Cover for a laser head, slid on from the front. Datum: middle of the head's back, x right, z up, d forward.

It fits over a frame 84.4 x 72.4 at the back, tapering 1.4 degrees a side, with M2.5 threads in both sides at d 8.5 and 19.5, z −33. Inside are a heat sink, x −12 to 39, up to d 43, and a fan that blows sideways: x −39.5 to −29.5, d 5.5 to 45.5, z ±20. It needs air on both sides of the head.

On top, a plug goes in and out at x −36.5 to −22.8, d 17 to 31. Below, a camera looks down at x −3, d 13, through a trim plate 26 x 17 x 1 that is glued on, centred at x −7, d 12.5, with a 9 mm hole. A 15 mm barrel is screwed in from below at x 19, d 27, after the cover is on.

Workshop dust and knocks. 10,000 a year.

A thin hood that takes knocks suits die casting in A380. It is 90 x 78 x 49, open at the back, with 2.5 mm walls. That leaves 0.3 a side round the frame and 1 mm in front of the fan. The inside tapers by 1.4 degrees like the frame, the outside by 0.7. The lower front edge is bevelled.

All openings are milled after casting, so the die needs no slides. Each side has seven vents, 31 x 3, level with the fan: about 640 mm² a side. The plug's window is 15 x 17.

The barrel's hole is 17.5 wide and leaves 1.25 all round. With the barrel out, nothing stands through the underside and the hood slides off forward. The trim plate covers the 10 mm hole above it. Its seat is 1.4 deep from the level of the back edge, because with the outside's taper the underside has risen 0.26 at d 21. A seat of 1.1 would leave the plate's front edge 0.16 proud, where a knock can catch it. At 1.4 the plate ends 0.14 below the surface at the front and 0.35 at the back, and at least 1.2 of wall is left above it.

Four countersunk M2.5 screws hold the hood from the sides.

The part in CadQuery (millimetres):

```python
"""Laser shell."""

import math
import cadquery as cq

HEAD_W = 90
HEAD_H = 78
HEAD_D = 49
SHELL_WALL = 2.5
BEVEL_D = 24
BEVEL_H = 14
SHELL_DRAFT, ROOM_DRAFT = 0.7, 1.4
VENTS, VENT_PITCH, VENT, VENT_AT = 7, 6, (31, 3), (24, 2)
SIDE_SCREWS, SIDE_SCREW_Z, SOCKET_AT = (8.5, 19.5), -33, (-32, 24)
LASER_AT = (19, 27)
CAMERA_AT = (-3, 13)
CAMERA_HOLE = 9
COVER = (26, 17)
COVER_AT = (-7, 12.5)
COVER_SEAT = 1.4  # from the level of the back edge; the underside rises toward the front
CLEAR = {2.5: 2.9, 3: 3.4, 4: 4.5}


def tan(degrees):
    return math.tan(math.radians(degrees))


BACK = "XZ"  # sketches in (x, z), extruded along the depth
FROM_TOP = cq.Plane((0, 0, HEAD_H / 2), (1, 0, 0), (0, 0, 1))  # in (x, -d)
FROM_BELOW = cq.Plane((0, 0, -HEAD_H / 2), (1, 0, 0), (0, 0, -1))  # in (x, d)
SIDE_FACE = {d: HEAD_W / 2 - d * tan(SHELL_DRAFT) for d in SIDE_SCREWS}


def bevel(inset):
    """What the bevel takes off the lower front edge, seen from the side."""
    slope = BEVEL_H / (HEAD_D - BEVEL_D)
    z = lambda d: -HEAD_H / 2 + (d - BEVEL_D) * slope + inset * math.hypot(1, slope)
    return (
        cq.Workplane("YZ")
        .polyline([(0, z(0)), (-HEAD_D - 1, z(HEAD_D + 1)), (-HEAD_D - 1, z(0))])
        .close()
        .extrude(HEAD_W, both=True)
    )


def shell_casting():
    outside = (
        cq.Workplane(BACK)
        .rect(HEAD_W, HEAD_H)
        .extrude(HEAD_D, taper=SHELL_DRAFT)
        .cut(bevel(0))
        .edges("not >Y")
        .fillet(1.2)
    )
    room = (
        cq.Workplane(BACK)
        .rect(HEAD_W - 2 * SHELL_WALL, HEAD_H - 2 * SHELL_WALL)
        .extrude(HEAD_D - SHELL_WALL, taper=ROOM_DRAFT)
        .cut(bevel(SHELL_WALL))
        .edges("not >Y")
        .fillet(1)
    )
    return outside.cut(room)


def side_screw(m, depth):
    """A countersunk clearance hole, sunk from the origin toward -x."""
    r = CLEAR[m] / 2
    lip = round(2.24 * m, 2) / 2 + 0.3
    return (
        cq.Workplane("XY")
        .polyline([(0.3, 0), (0.3, lip), (r + 0.3 - lip, r), (-depth, r), (-depth, 0)])
        .close()
        .revolve(360, (0, 0, 0), (1, 0, 0))
    )


plug_window = (
    cq.Workplane(FROM_TOP)
    .center(SOCKET_AT[0] + 2, -SOCKET_AT[1])
    .rect(15, 17)
    .extrude(-4)
    .edges("|Z")
    .fillet(2.5)
)
vents = (
    cq.Workplane("YZ", origin=(HEAD_W / 2, 0, 0))
    .center(-VENT_AT[0], VENT_AT[1])
    .rarray(VENT[0], VENT_PITCH, 1, VENTS)
    .slot2D(*VENT)
    .extrude(-4)
)
barrel_hole = cq.Workplane(FROM_BELOW).center(*LASER_AT).circle(8.75).extrude(-11)
camera_hole = cq.Workplane(FROM_BELOW).center(*CAMERA_AT).circle(CAMERA_HOLE / 2 + 0.5).extrude(-4)
cover_seat = (
    cq.Workplane(FROM_BELOW)
    .center(*COVER_AT)
    .rect(COVER[0] + 0.6, COVER[1] + 0.6)
    .extrude(-COVER_SEAT)
    .edges("|Z")
    .fillet(2.1)
)

result = (
    shell_casting()
    .cut(plug_window)
    .cut(vents)
    .cut(vents.mirror("YZ"))
    .cut(barrel_hole)
    .cut(camera_hole)
    .cut(cover_seat)
)
for d in SIDE_SCREWS:
    screw = side_screw(2.5, SHELL_WALL + 0.3).translate((SIDE_FACE[d], -d, SIDE_SCREW_Z))
    result = result.cut(screw).cut(screw.mirror("YZ"))
```
